- Passes the thrust of a grapple's closing cylinder from its rod pin into a shell. Two ears share it.
- Origin at the shell's pivot, x outward, y up.
- Rod pin: 60 mm, at (−96.8, 74.3). The rod's eye, 80 mm wide, sits between the ears.
- With the shell fully open, the cylinder's 160 mm head comes within 70 mm of the pin's axis, from the −x side.
- The ear is to be anchored to a 139.7 mm tube at (180, 10), to the skin that leaves it 82 mm above its centre and slopes down 7 degrees, and to a back plate. The plate's underside falls 24 degrees from (4, 247) and is cut away from 70 to 260 mm along. At 354 mm along it bends 17 degrees further down, with a 12 mm inside radius, and from there runs straight to the skin.
- 232 kN push and 144 kN pull on each ear.
- Yearly need 300.

I cut this ear from 40 mm S355 plate. The pin then bears with 232,000 / (60 × 38) = 102 MPa, and the plate welds to tube, skin and back plate.

The cylinder's head limits the eye. A 64 mm radius stays 6 mm clear of it at full opening and leaves 34 mm of steel round the pin, so the pull makes 144,000 / (2 × 34 × 40) = 53 MPa. The 80 mm eye lies between the ears and never crosses their plane, so no notch is needed and the sides run straight, one to the tube and one to the back plate.

The ear wraps three quarters of the tube, in a seat with 0.8 mm of play for oversize tube. Its tail follows the skin, and its upper edge joins the back plate at 270 mm, where the plate is whole again. The pin's bore is finished after welding, in line with its partner.

CAD program (build123d, mm):

```python
"""Short inner ear."""

import math
from dataclasses import dataclass
from build123d import *

LINK_ARM = 122
ROD_ANGLE = 142.5
LEAD_IN = 1
TUBE_GAP = 0.8
TUBE_AT = (180, 10)
TUBE_D = 139.7
TUBE_SEAT_R = TUBE_D / 2 + TUBE_GAP
TUBE_WRAP_R = 93
EAR_RESTS = 220
BACK_AT, BACK_R = (381, -122), 199
SKIN_RECESS = 11
INNER_EAR_T = 40
INNER_TIE = 270
PIVOT_EAR_R = 64
EAR_TOP, EAR_KNEE, EAR_TAIL = (10, 260), (336, 113), 200
BACK_T, BACK_RECESS, BACK_BEND_R = 8, 6, 12
PIN_D = 60


def polar(radius, angle, centre=(0, 0)):
    return (centre[0] + radius * math.cos(math.radians(angle)), centre[1] + radius * math.sin(math.radians(angle)))


def heading(a, b):
    return math.degrees(math.atan2(b[1] - a[1], b[0] - a[0]))


def on_leg(along, up):
    """A point of a shell, along the skin's upper leg from the cross tube's centre."""
    return polar(up, LEG_ANGLE + 90, polar(along, LEG_ANGLE, TUBE_AT))


def on_back(along, under):
    """A point of a shell: so far along a line from (10, 260), which runs 14 mm above the back plate's underside, and so far under that line."""
    return polar(under, BACK_ANGLE - 90, polar(along, BACK_ANGLE, EAR_TOP))


ROD_PIN = polar(LINK_ARM, ROD_ANGLE)
LEG_ANGLE = heading(TUBE_AT, BACK_AT) + math.degrees(math.asin((BACK_R - TUBE_WRAP_R) / math.dist(TUBE_AT, BACK_AT)))
SKIN_UP = TUBE_WRAP_R - SKIN_RECESS
BACK_ANGLE = heading(EAR_TOP, EAR_KNEE)
BACK_BEND = BACK_ANGLE - heading(EAR_KNEE, on_leg(EAR_TAIL, SKIN_UP))
DOWN = (0, 0, -1)
STANDING = (Align.CENTER, Align.CENTER, Align.MIN)


def wrapped(*circles):
    """The face inside a band that runs anticlockwise round these circles; radius 0 is a corner."""
    circles = [(*c, 0)[:3] for c in circles]
    runs = []
    for a, b in zip(circles, circles[1:] + circles[:1]):
        out = heading(a, b) - 90 - math.degrees(math.asin(round((b[2] - a[2]) / math.dist(a[:2], b[:2]), 12)))
        runs.append((polar(a[2], out, a), polar(b[2], out, b), out))
    edges = []
    for (start, end, out), (onward, _, next_out), c in zip(runs, runs[1:] + runs[:1], circles[1:] + circles[:1]):
        if math.dist(start, end) > 0.001:
            edges.append(Edge.make_line(start, end))
        if c[2]:
            sweep = (next_out - out) % 360 if c[2] > 0 else -((out - next_out) % 360)
            edges.append(Edge.make_three_point_arc(end, polar(c[2], out + sweep / 2, c), onward))
    return Face(Wire(edges))


@dataclass
class Holes:
    """A pattern of like holes. kind: drilled, flat (bottomed), reamed, bored (a fit, chamfered at both ends), piloted (at its mouth only) or tapped."""

    kind: str
    places: list
    d: float
    depth: float
    way: tuple = DOWN
    thread: tuple = ()
    thread_depth: float = 0
    sink: float = 0
    point: float = 0  # the drill's angle, where a passage ends in it
    lead: tuple = ()  # diameter and depth of a 30 degree lead-in for a seal


def point_height(d, angle):
    return d / 2 / math.tan(math.radians(angle / 2))


def at_height(places, z):
    return [(x, y, z) for x, y in places]


def drill(patterns):
    """Cuts the patterns out of the piece that is being built."""
    for holes in patterns:
        with Locations(*(Plane(place, z_dir=holes.way) for place in holes.places)):
            Cylinder(holes.d / 2, holes.depth, align=STANDING, mode=Mode.SUBTRACT)
            if holes.thread:
                Cylinder(holes.thread[0] / 2, holes.thread_depth, align=STANDING, mode=Mode.SUBTRACT)
            if holes.point:
                with Locations((0, 0, holes.depth)):
                    Cone(holes.d / 2, 0, point_height(holes.d, holes.point), align=STANDING, mode=Mode.SUBTRACT)
            if holes.sink:
                Cone(holes.sink / 2, holes.d / 2, (holes.sink - holes.d) / 2, align=STANDING, mode=Mode.SUBTRACT)
            if holes.lead:
                with Locations((0, 0, holes.lead[1])):
                    Cone(holes.lead[0] / 2, holes.d / 2, point_height(holes.lead[0] - holes.d, 60), align=STANDING, mode=Mode.SUBTRACT)
            if holes.kind in ("bored", "piloted"):
                Cone(holes.d / 2 + LEAD_IN, holes.d / 2, LEAD_IN, align=STANDING, mode=Mode.SUBTRACT)
            if holes.kind == "bored":
                with Locations((0, 0, holes.depth - LEAD_IN)):
                    Cone(holes.d / 2, holes.d / 2 + LEAD_IN, LEAD_IN, align=STANDING, mode=Mode.SUBTRACT)


def setback(angle, outside_radius):
    return outside_radius * math.tan(math.radians(angle / 2))


def tube_seat(angle):
    """The centre of a seat that lies on the cross tube at that angle, and has all its play opposite."""
    return polar(-TUBE_GAP, angle, TUBE_AT)


def ear_sketch(before, tail, after):
    """An ear that wraps the cross tube for three quarters of a turn, and whose tail lies on the skin."""
    with BuildSketch() as sketch:
        add(wrapped(*before, (*TUBE_AT, TUBE_WRAP_R), on_leg(TUBE_WRAP_R, 0), TUBE_AT, on_leg(0, SKIN_UP), on_leg(tail, SKIN_UP), *after))
        with Locations(tube_seat(EAR_RESTS)):
            Circle(TUBE_SEAT_R, mode=Mode.SUBTRACT)
    return sketch.sketch


BACK_UNDER = BACK_RECESS + BACK_T
BACK_KNEE = setback(BACK_BEND, BACK_UNDER + BACK_BEND_R)
BACK_FOOT_ANGLE = math.radians(LEG_ANGLE - BACK_ANGLE + BACK_BEND)
INNER_TAIL = EAR_TAIL - BACK_UNDER / math.sin(BACK_FOOT_ANGLE)
INNER_EAR_BACK = [(*on_back(math.dist(EAR_TOP, EAR_KNEE) - BACK_KNEE, BACK_UNDER + BACK_BEND_R), BACK_BEND_R), on_back(INNER_TIE, BACK_UNDER)]
SHORT_INNER_EAR_HOLES = [Holes("bored", at_height([ROD_PIN], INNER_EAR_T), PIN_D, INNER_EAR_T)]


def short_inner_ear_sketch():
    return ear_sketch([(*ROD_PIN, PIVOT_EAR_R)], INNER_TAIL, INNER_EAR_BACK)


with BuildPart() as ear:
    extrude(short_inner_ear_sketch(), INNER_EAR_T)
    drill(SHORT_INNER_EAR_HOLES)

result = ear.part
```
